This is the front end piece of a long drive shaft in a robot's wrist. Datum: the rear face of its ball bearing, with distances counted forward.

The bearing has a 15 mm bore and fills 0 to 9 mm. A spacing ring follows to 11 mm, then a bevel gear to 28.5 mm, also of 15 mm bore, with two opposite keyways for 5 × 5 × 16 mm keys. The gear must be clamped back against the ring and come off again from the front.

Behind, the shaft is a steel tube, 20.64 mm outside and 14.64 inside, whose end lies at −15 mm. Everything behind the datum turns inside a 22 mm bore. Peak torque is 29 N·m both ways, at up to 2,210 rpm, in grease. We build 200 a year.

It has to weld to the tube and run true in a bearing, so I turn it from S355 and grind the bearing seat after welding.

An 8 mm spigot, 0.1 mm smaller than the tube's bore, centres it. A 2 mm bevel at the joint makes room for the weld, and the 15 mm collar at the tube's diameter keeps the heat away from the seat and gives the bearing its shoulder.

Two opposite key seats share the torque. Counted as one and a half keys, they see 29,000 / 8.5 / 1.5 / (2 × 16) = 71 MPa. The seats run out at the tip and stop just short of the bearing.

The 15 mm end stops at 28 mm, half a millimetre inside the gear, so that a washer on an M5 screw clamps the gear and not the shaft. The thread leaves 2 mm of metal to each key seat.

The part in OpenSCAD (millimetres):

```openscad
// Flange front journal. Z runs forward along the shaft; the brief's datum, the rear face of the bearing, lies at z = 1046.

$fn = 96;
eps = 0.01;

LEAD_IN = 0.8;
KEY_SIZE = 5;
KEY_LENGTH = 16;
KEY_ROOM = 0.3;
KEY_RISE = 2;  // how far the key stands out of the shaft

FOREARM = 1090;
RUNNING = 0.1;  // play on the diameter of the spigot in the tube's bore

BEVEL_FRONT = 15.5;  // from the mitre gear's apex to its front
HUB_WASHER = 3.04;
HUB_STAND = 0.5;
STUB_KEY = HUB_STAND + KEY_LENGTH / 2;  // from a mitre gear's front to the middle of its keys

// The hub screw, M5 x 12
SCREW = 5;
SCREW_LENGTH = 12;
PITCH = 0.8;
GRIP = HUB_WASHER + HUB_STAND;
TAP_DEPTH = round(SCREW_LENGTH - GRIP + 1.5 * PITCH + 0.5);
TAP_DRILL = SCREW - PITCH;

// The seams are TIG welded and dressed flush
SHAFT_WALL = 3;
SHAFT_COLLAR = 15;
SHAFT_SPIGOT = 8;
WELD_BEVEL = 2;
PINION_SEAT = 35 + 9;  // the floor of the bearing seat in the bend shaft's bevel pinion

SHAFT = 15;
BODY = 20.638;
TIP = FOREARM - BEVEL_FRONT - HUB_STAND;
SHOULDER = FOREARM - PINION_SEAT;
KEY_LEVEL = FOREARM - BEVEL_FRONT - STUB_KEY;
SEAM = SHOULDER - SHAFT_COLLAR;
ROOT = SEAM - SHAFT_SPIGOT;
SPIGOT = BODY - 2 * SHAFT_WALL - RUNNING;
KEY_FLOOR = SHAFT / 2 + KEY_RISE - KEY_SIZE;

module journal() {
    rotate_extrude()
        polygon([
            [0, ROOT],
            [SPIGOT / 2, ROOT],
            [SPIGOT / 2, SEAM],
            [BODY / 2 - WELD_BEVEL, SEAM],
            [BODY / 2, SEAM + WELD_BEVEL],
            [BODY / 2, SHOULDER],
            [SHAFT / 2, SHOULDER],
            [SHAFT / 2, TIP - LEAD_IN],
            [SHAFT / 2 - LEAD_IN, TIP],
            [0, TIP]
        ]);
}

module key_seats() {
    for (turn = [0, 180])
        rotate([0, 0, turn])
            hull()
                for (side = [-1, 1])
                    translate([KEY_FLOOR, 0, KEY_LEVEL + side * (KEY_LENGTH + KEY_ROOM) / 2])
                        rotate([0, 90, 0])
                            cylinder(d = KEY_SIZE, h = KEY_SIZE);
}

module hub_tap() {
    translate([0, 0, TIP - TAP_DEPTH])
        cylinder(d = SCREW, h = TAP_DEPTH + eps);
    translate([0, 0, TIP - TAP_DEPTH - 2 * PITCH])
        cylinder(d = TAP_DRILL, h = 2 * PITCH + eps);
}

difference() {
    journal();
    key_seats();
    hub_tap();
}
```
